At the elbow of a wafer robot's arm the upper link turns round a fixed axle, through which two 3 mm lines and a 1 mm earth lead must pass. Heights are from the lower link's floor, where the axle stands. That floor is 3 mm thick and has a centring recess 20 mm across and 1.7 mm deep, five M3 countersinks on a 34 mm circle, and an 8 mm wide trench, also 1.7 mm deep, that brings the lines in from one side.

A toothed hub turns round the axle between 4 and 23 mm, with a 24.5 mm bore. A bush with a 20 mm bore carries the bearing's inner ring from 23.5 to 35.5 mm. On top comes a fixed pulley with a 20 mm socket, held by four M3 on a 14.5 mm circle and clocked by a 3 mm dowel 7.25 mm off the axis. The link loads the axle with 8.4 N m, and the hub's belt with up to 890 N at 12.7 mm. 300 a year.

The axle is hollow, slim and stiff, so it is turned from stainless 303. A 9 mm bore takes the lines.

A flange 41 mm across and 3.5 mm thick stands on the floor, centred by a short spigot. The shank is 23.5 mm, which leaves the hub 0.5 mm all round. From 23.5 mm up it steps to 20 mm for bush and pulley, and the step carries the bush. The seat ends at 38.5 mm, so 3 mm stands in the pulley's socket.

At the foot of that seat the moments add to 8.4 + 0.89 × 10.8 = 18 N m. With a section modulus of 753 mm³ this is 24 MPa.

A tunnel 8 mm wide, milled under one side of the flange, leads the lines from the trench to the bore. It takes the place of a sixth screw. The four M3 threads at the top have only 1.25 mm of wall either side.

CAD program (build123d, mm):

```python
"""Elbow post."""

import math
from build123d import *

PILOT_PLAY = 0.03  # off each spigot
PIN_FIT = 0.02  # a pin's hole is reamed so much under to grip it, or over to let it slip in
SMALL_PIN = 3
SMALL_PIN_IN = 5
LOWER_Z = 330
POST_FLOOR = 3
ELBOW_BEARING = (30, 55, 10, 42.1, 3.8)
BUSH_FLANGE_T = 2
ELBOW_TOP = 368.5
PIVOT_D, PIVOT_SEAT, PIVOT_BORE, PIVOT_NOSE, PIVOT_TOP_PCD = 23.5, 20, 9, 3, 14.5
PIVOT_FLANGE = 41
PIVOT_FLANGE_T = 3.5
PIVOT_PCD = 34
PIVOT_SPIGOT = 1.5
TUNNEL_W = 8
TUNNEL_H = 2.4


def polar(radius, angle):
    return radius * math.cos(math.radians(angle)), radius * math.sin(math.radians(angle))


def circle_of(diameter, count, start=0):
    return [polar(diameter / 2, start + k * 360 / count) for k in range(count)]


def above(points, z):
    return [Pos(x, y, z) for x, y in points]


def below(points, z):
    return [Pos(x, y, z) * Rot(180, 0, 0) for x, y in points]


def broken(section):
    """Radius and height of each corner of a turned section, given as (diameter, height) or (diameter, height, chamfer)."""
    points = [Vector(p[0] / 2, p[1]) for p in section]
    corners = []
    for k, (point, given) in enumerate(zip(points, section)):
        beside = (points[k - 1], points[(k + 1) % len(points)])
        corners += [point + (other - point).normalized() * given[2] for other in beside] if len(given) > 2 else [point]
    return [(p.X, p.Y) for p in corners]


def half_section(section):
    return Face(Wire.make_polygon([(r, 0, z) for r, z in broken(section)]))


def drill(places, d, depth, bore=None, cone=0, tip=0):
    """Holes, plain or with a counterbore (diameter, depth) or a 90 degree countersink."""
    mouth = [(bore[0], 0), (bore[0], -bore[1]), (d, -bore[1])] if bore else [(cone, 0), (d, (d - cone) / 2)] if cone else [(d, 0)]
    with Locations(*places):
        add(Solid.revolve(half_section([(0, 0), *mouth, (d, -depth), (0, -depth - tip)]), 360, Axis.Z), mode=Mode.SUBTRACT)


PIVOT_TOP_HOLES = circle_of(PIVOT_TOP_PCD, 4, 45)
PIVOT_TOP_PIN = polar(PIVOT_TOP_PCD / 2, 90)
PIVOT_HOLES = circle_of(PIVOT_PCD, 6)[1:]  # the tunnel takes the sixth place
ELBOW_POST_H = ELBOW_TOP - LOWER_Z - POST_FLOOR
ELBOW_POST_SEAT = ELBOW_BEARING[2] + BUSH_FLANGE_T


def post_section(height, seat_l):
    seat = PIVOT_SEAT - 0.01
    return [(PIVOT_BORE, -PIVOT_SPIGOT), (PIVOT_SEAT - PILOT_PLAY, -PIVOT_SPIGOT, 0.3), (PIVOT_SEAT - PILOT_PLAY, 0), (PIVOT_FLANGE, 0, 0.3), (PIVOT_FLANGE, PIVOT_FLANGE_T, 0.3),
            (PIVOT_D, PIVOT_FLANGE_T), (PIVOT_D, height - seat_l), (seat, height - seat_l), (seat, height + PIVOT_NOSE, 0.3), (PIVOT_BORE, height + PIVOT_NOSE, 0.3)]


height = ELBOW_POST_H
seat_l = ELBOW_POST_SEAT
pins = [PIVOT_TOP_PIN]

with BuildPart() as post:
    revolve(half_section(post_section(height, seat_l)), Axis.Z)
    with BuildSketch(Plane.XY.offset(-PIVOT_SPIGOT)):
        Rectangle(PIVOT_FLANGE, TUNNEL_W, align=(Align.MIN, Align.CENTER))
    extrude(amount=PIVOT_SPIGOT + TUNNEL_H, mode=Mode.SUBTRACT)
    drill(below(PIVOT_HOLES, 0), 3, PIVOT_FLANGE_T)
    drill(above(PIVOT_TOP_HOLES, height + PIVOT_NOSE), 3, 6.5)
    if pins:
        drill(above(pins, height + PIVOT_NOSE), SMALL_PIN - PIN_FIT, SMALL_PIN_IN)

result = post.part
```
